We need 100 a year of the insulating carrier that holds a cart's two charge contacts under a 5 mm metal plate. The plate has two M4 threads 62 mm apart across the cart; taking the midpoint between them as datum, each contact is a 0.5 mm metal leaf 14 mm wide, centred 14 mm to the left or right, with two 3.4 mm holes in line fore and aft, 8 and 16 mm ahead of the datum, and from 1 to 21 mm ahead of the datum it must lie flat 11 mm below the plate; behind that it slopes down to meet the dock. The leaves carry 5 A at 29.4 V, the dock presses each one upward with up to 11 N, and the place is dusty and sometimes wiped with a damp cloth.

The carrier keeps 29.4 V away from the plate and backs the leaves. A plain acetal block does both; it takes up little water and taps cleanly. Its thickness is the 11 mm asked between plate and leaves.

M3 x 8 screws through the 0.5 mm leaves reach 7.5 mm into threads 9 mm deep, so their tips stay 3.5 mm from the metal plate. The leaves lie 14 mm apart, edge to edge, and about 6 mm from the heads of the mounting screws. Those are M4 x 16: 11 mm pass through the block and 5 fill the plate's thread.

The block measures 44 x 76 mm, which backs the flat of both leaves and leaves nearly 5 mm of wall outside the M4 holes. At 100 a year it is milled from stock; a mould would not pay.

CAD program (build123d, mm):

```python
"""Contact block, drawn upside down: z = 0 is the face that the contacts lie on, the metal plate is at z = -11, and -x is ahead."""

from build123d import *

TAP_DRILL = {3: 2.5, 4: 3.3, 5: 4.2, 6: 5, 8: 6.8, 10: 8.5}
CLEAR = {2.5: 2.9, 3: 3.4, 4: 4.5, 5: 5.5, 6: 6.6, 8: 9}
BLOCK, BLOCK_SCREW_Y, BLOCK_TAP = (44, 76, 11), 31, 9
CONTACT_Y = 14
CONTACT_X = -12
CONTACT_PITCH = 8
CORNERS = [(-1, -1), (-1, 1), (1, -1), (1, 1)]
DOWN = (Align.CENTER, Align.CENTER, Align.MAX)

with BuildPart() as block:
    with BuildSketch():
        RectangleRounded(BLOCK[0], BLOCK[1], 5)
        with GridLocations(0, 2 * BLOCK_SCREW_Y, 1, 2):
            Circle(CLEAR[4] / 2, mode=Mode.SUBTRACT)
    extrude(amount=-BLOCK[2])
    with Locations(*[(CONTACT_X + sx * CONTACT_PITCH / 2, sy * CONTACT_Y) for sx, sy in CORNERS]):
        Cylinder(3 / 2, BLOCK_TAP, align=DOWN, mode=Mode.SUBTRACT)
        Cylinder(TAP_DRILL[3] / 2, BLOCK[2], align=DOWN, mode=Mode.SUBTRACT)

result = block.part
```
